- Holds a small vibration motor in a plastic toy so that it neither rattles nor turns.
- Motor can: 4.0 mm across, 8 mm long, smooth steel.
- Seat, measured from the motor's axis: flat ribs 2.4 mm below, above and to each side. The lower and side ribs stand 1.4 mm in from each end of the can, the upper one is 1.05 mm wide and covers 3.5 to 6.5 mm from the can's rear end. End stops for the can are 8.3 mm apart.
- The motor's weight pulls with 0.15 N, turning at 7,900 rpm.
- The upper rib belongs to a lid that is cemented without a clamp, so the sleeve may push it up with 5 N at most.
- Fitted by hand; 300,000 a year.

Tolerances on the can and the ribs would leave a hard bush either loose or jammed, so the sleeve is moulded in silicone rubber. It is square outside, 4.9 mm over the flats, because a round one could turn between the ribs. The corners have a 1 mm radius.

The bore is 3.9 mm, so it stretches onto the 4 mm can and grips it. The ribs are 4.8 mm apart, which squeezes each flat by 0.05 mm as moulded and about 0.08 mm once stretched. That is a sixth of the 0.5 mm wall: enough to take up play, and I estimate under 3 N on the lid, to be tested. The length matches the can's 8 mm, so all the ribs bear on rubber.

The part in OpenSCAD (millimetres):

```openscad
// Motor sleeve. As moulded, before it is stretched over the motor's can.

$fn = 96;

CAN_D = 4;
CAN_L = 8;
SLEEVE_W = 4.9;
SLEEVE_R = 1;
SLEEVE_BORE = CAN_D - 0.1;

linear_extrude(CAN_L)
    difference() {
        offset(r = SLEEVE_R)
            square(SLEEVE_W - 2 * SLEEVE_R, center = true);
        circle(d = SLEEVE_BORE);
    }
```
